A handheld meter has to lean on a bench with its face tilted 15 to 30°. Design the prop that folds into its back.

Datum: the hinge axis at mid-width; y toward the back, z up; mm.
- Recess: 46.5 wide, from y −2.3 to 3.1, down to z −72.
- Hinge holes: 4.2 across, in the recess's two side walls.
- Above the axis, at each side, a pocket 14 wide clears a radius of 10.3. Its lower wall at z −2.6 is the stop at 93° open.
- Each pocket's outer wall has two grooves 0.7 deep, 7.8 from the axis: one straight above it, one toward the front, for clicks when folded and open.
- The meter's rear feet reach y 5.3; their lower edge is at z −153.
- 15 N across the free end when open.
- It must snap in without tools. 20,000 a year.

With the feet 153 mm below the hinge, a leg 64 mm long tilts the meter by about 21°, in the middle of the range. I mould it in ABS, which is stiff enough for a leg and springy enough for the snaps.

It is a frame 46 mm wide and 4.4 mm thick, with two arms 10 mm wide joined by a bar at the foot. Pinching the arms lets pins 2 mm long, with tapered ends, enter the hinge holes. Each arm bends about 1.75 mm over 44 mm, a strain of 3 × 1.75 × 5 / 44² = 1.4%.

The arms run on 10 mm past the hinge axis as tails, which meet the stops 7.8 mm from it. At 15 N each tail carries 15 × 64 / 7.8 / 2 = 62 N, and each arm sees about 15 MPa at the hinge. A bead 0.95 mm high on each tail clicks into the grooves.

A notch 14 mm wide in the foot's inner face takes a fingernail.

CAD program (OpenSCAD, mm):

```openscad
// Stand.

$fn = 96;

FLANK = 40;  // the slope of every detent bead
PIVOT_D = 4.2;
PIVOT_L = 2;
STAND_W = 46;
STAND_L = 64;
STAND_T = 4.4;
STAND_BAR = 10;
ARM_L = STAND_L - 2 * STAND_BAR;
TAIL = 7.8;
TAIL_BEAD = 0.95;  // a bead on each tail clicks into one groove when folded, another when open

FOOT_R = 1.3;  // rounding of the bottom edges
EDGE_R = 1.2;  // rounding around both side faces
WINDOW_R = 4;

// A half section (r, z) turned about z.
module turned(profile) {
    rotate_extrude() polygon(profile);
}

// A detent bead on a short root, with its tip at the origin, pointing to +z.
module bead(height) {
    r = 0.5 + height / tan(FLANK);
    turned([[0, 0], [0.5, 0], [r, -height], [r, -height - 1], [0, -height - 1]]);
}

// The side profile, drawn in by inset.
module side(inset = 0) {
    hull() {
        translate([0, TAIL]) circle(STAND_T / 2 - inset);
        for (s = [1, -1])
            translate([s * (STAND_T / 2 - FOOT_R), FOOT_R - STAND_L])
                circle(FOOT_R - inset);
    }
}

// The full plate, with its side faces rounded all around.
module plate() {
    hull()
        for (a = [0 : 3.75 : 90])
            rotate([90, 0, 90])
                linear_extrude(STAND_W - 2 * EDGE_R * (1 - sin(a)), center = true)
                    side(EDGE_R * (1 - cos(a)));
}

module window() {
    rotate([90, 0, 0])
        linear_extrude(2 * STAND_T, center = true)
            offset(r = WINDOW_R)
                square([STAND_W - 2 * STAND_BAR - 2 * WINDOW_R, 2 * ARM_L - 2 * WINDOW_R], center = true);
}

module stand() {
    pin = PIVOT_D / 2 - 0.1;

    difference() {
        plate();
        window();
        // nail notch
        translate([0, -STAND_T / 2, -STAND_L])
            cube([14, STAND_T, 8], center = true);
    }
    for (s = [1, -1]) {
        // pivots with a lead-in; the arms are pinched together to fit them
        translate([s * STAND_W / 2, 0, 0])
            rotate([0, 90 * s, 0])
                turned([[0, -1], [pin, -1], [pin, 0.7], [pin - 0.35, PIVOT_L], [0, PIVOT_L]]);
        translate([s * (STAND_W / 2 + TAIL_BEAD), 0, TAIL])
            rotate([0, 90 * s, 0])
                bead(TAIL_BEAD);
    }
}

stand();
```
